- Job: hold a hinge pin off a flat plate in a robot's sack gripper. Two carry the gripper's rocking carrier, two the trunnions of the air cylinder that shakes it, and one the cylinder's rod.
- The plate's face is the datum. The pin's axis runs parallel to it, 28 mm away.
- The pin is 16 mm and turns in a flanged bronze bush, 20 mm outside, whose barrel is 20 mm long.
- The plates are aluminium, 12 or 15 mm thick, and can be drilled to suit.
- Pins in line share one axis, so position must repeat without fitting work.
- Load: 4 kN in any direction across the pin, reversing several times for every sack.
- Dust, and a fork that swings around the top of the rod's one.
- 1,000 a year, all alike.

The outline is flat and the number fair, so I laser-cut it from 20 mm 6061-T6, as thick as the bush's barrel is long. Then only the foot and the holes need machining.

The foot is 72 mm wide and milled square, because it sets the pin's height. Two M10 threads, 48 mm apart and 21 deep, hold it from behind the plate. Between them two reamed holes of 6.05 mm, 22 mm apart, take dowels that fix its place, so pins line up without fitting.

Above the foot the sides run up 30 mm, then slope in to a 40 mm nose to let the fork swing. The 20 mm bush bore has 12 mm of metal above it. A 4 kN pull shears two such strips: 4,000 / (2 x 12 x 20) = 8 MPa, low enough for a load that reverses all day.

The model, in FreeCAD:

```python
"""Hinge lug, lying on its side: the plate's face is y = 0, and the pin runs along z."""

import math
import FreeCAD as App
import Part
from FreeCAD import Vector

LEAD = 1
PITCH = 1.5
LUG_DOWEL_DEPTH = 12
LUG_DOWEL_SLIP = 6.05
height, thickness, width, shoulder, nose = 28, 20, 72, 30, 22
bush, screw, pitch, thread, dowels = 20, 10, 48, 21, 22
UP = Vector(0, 0, 1)
FAR = Vector(0, 1, 0)


def outline(points):
    """A face through corners (x, y, radius)."""
    spots, ends = [Vector(p[0], p[1], 0) for p in points], []
    for k, here in enumerate(spots):
        radius = points[k][2] if len(points[k]) > 2 else 0
        back = (spots[k - 1] - here).normalize()
        on = (spots[(k + 1) % len(spots)] - here).normalize()
        half = back.getAngle(on) / 2
        run = radius / math.tan(half)
        middle = here + (back + on).normalize() * (radius / math.sin(half) - radius)
        ends.append((here + back * run, middle, here + on * run))
    edges = []
    for k, (a, middle, b) in enumerate(ends):
        c = ends[(k + 1) % len(ends)][0]
        if (a - b).Length > 1e-6:
            edges.append(Part.Arc(a, middle, b).toShape())
        if (b - c).Length > 1e-6:
            edges.append(Part.LineSegment(b, c).toShape())
    return Part.Face(Part.Wire(edges))


def tapped(spots, size, depth):
    """Blind threads, drilled three pitches deeper."""
    r, core, floor = size / 2, (size - PITCH) / 2, depth + 3 * PITCH
    holes = []
    for at in spots:
        holes += [
            Part.makeCylinder(r, depth, at, FAR),
            Part.makeCylinder(core, floor - depth, at + FAR * depth, FAR),
            Part.makeCone(core, 0, 0.6 * core, at + FAR * floor, FAR),
        ]
    return holes


def pin_holes(spots, diameter, depth):
    """Reamed holes with a lead-in, for pins that stand in the mating piece."""
    r = diameter / 2
    holes = []
    for at in spots:
        holes += [
            Part.makeCone(r + LEAD / 2, r, LEAD / 2, at, FAR),
            Part.makeCylinder(r, depth - LEAD / 2, at + FAR * (LEAD / 2), FAR),
            Part.makeCone(r, 0, 0.6 * r, at + FAR * depth, FAR),
        ]
    return holes


def lug_flat():
    half, top = width / 2, height + nose
    return outline([(-half, 0), (half, 0), (half, shoulder, 6), (nose - 2, top, 10), (2 - nose, top, 10), (-half, shoulder, 6)])


def lug_foot(spacing):
    return [Vector(way * spacing / 2, 0, thickness / 2) for way in (-1, 1)]


result = lug_flat().extrude(UP * thickness)
result = result.cut(Part.makeCylinder(bush / 2, thickness, Vector(0, height, 0), UP))
for hole in tapped(lug_foot(pitch), screw, thread) + pin_holes(lug_foot(dowels), LUG_DOWEL_SLIP, LUG_DOWEL_DEPTH):
    result = result.cut(hole)
result = result.removeSplitter()
Part.show(result)
```
